- The floor of a mini dumper's engine tray.
- It lies inside a U-shaped frame that is open at the rear: 384 mm between the sides, with a 15 mm radius in both front corners. Datum: the inner front face and the centreline.
- The engine and pump, about 30 kg, stand on four rubber mounts of 40 mm diameter with M8 studs. The studs are 59 and 159 mm behind the front face, 150 mm to the right and 46 mm to the left of the centreline.
- An angle bar runs across under each row of mounts, and the studs pass through both.
- Hinge bolts with nuts stick into the tray at deck level, 265 mm behind the front face. A spanner must reach them.
- Vibration, oil drips, rain. 500 a year.

Three edges can be welded to the frame; the rear one is free, and the engine shakes it. I fold that edge up by 24 mm, which stiffens it without another piece.

The deck is 4.76 mm S235, laser-cut and bent once with a 6 mm inside radius. It fills the 384 mm between the frame's sides. From the front face to the back of the flange it is 239 mm long, so it stops 26 mm short of the hinge bolts' axis and leaves room for a spanner.

The front corners are cut off by 15 mm. Square ones would foul the frame's inside radius, and a straight cut leaves a small gap for the weld. Four 9 mm holes take the mounts' M8 studs. They are off centre because the engine is, and they are cut together with the outline, so the mounts line up without drilling.

The frame's walls stand 19 mm above the deck and the folded edge closes the rear, so a plain deck would hold rain, oil and spilt petrol up to 19 mm deep under the engine. Four 10 mm drain holes, cut with the outline, let them out: 109 and 209 mm behind the front face, 170 mm to each side of the centreline. There they miss the mounts and the angle bars.

The part in CadQuery (millimetres):

```python
"""Tray deck.

x points forward, y to the left. The origin is on the deck's top face and the centreline,
14.06 mm behind the frame's inner front face.
"""

import cadquery as cq

THIN = 1.52
SHEET = 3.04
PLATE = 4.76
HEAVY = 7.94
BEND = {THIN: 2, SHEET: 4, PLATE: 6, HEAVY: 15}  # inside radius of a bend
CLEAR = {6: 6.6, 8: 9, 10: 11, 12: 13.5}  # clearance holes
TRAY_X = (-473, -178)
TRAY_Y = 200
DECK_Z = 192
HINGE = (-451, 188)
MOUNT_H = 40
ENGINE = (-200, -60, DECK_Z + MOUNT_H)
FEET = [(x, y) for x in (-145, -45) for y in (-90, 106)]
DRAINS = [(x, y) for x in (-195, -95) for y in (-170, 170)]  # from the origin; clear of mounts and angle bars

rear, front, y = HINGE[0] + 28 - ENGINE[0], TRAY_X[1] - HEAVY - ENGINE[0], TRAY_Y - HEAVY
outside, inside = rear - PLATE / 2, rear + PLATE / 2

deck = (
    cq.Workplane("XZ")
    .polyline(
        [(outside, 24), (outside, -PLATE), (front, -PLATE), (front, 0), (inside, 0), (inside, 24)]
    )
    .close()
    .extrude(y, both=True)
)
deck = deck.edges(cq.selectors.NearestToPointSelector((inside, 0, 0))).fillet(BEND[PLATE])
deck = deck.edges("|Y and <X and <Z").fillet(BEND[PLATE] + PLATE)
deck = deck.edges("|Z and >X").chamfer(BEND[HEAVY])
deck = (
    deck.copyWorkplane(cq.Workplane("XY"))
    .pushPoints([(x, ENGINE[1] + across) for x, across in FEET])
    .hole(CLEAR[8])
    .pushPoints(DRAINS)
    .hole(10)
)

result = deck
```
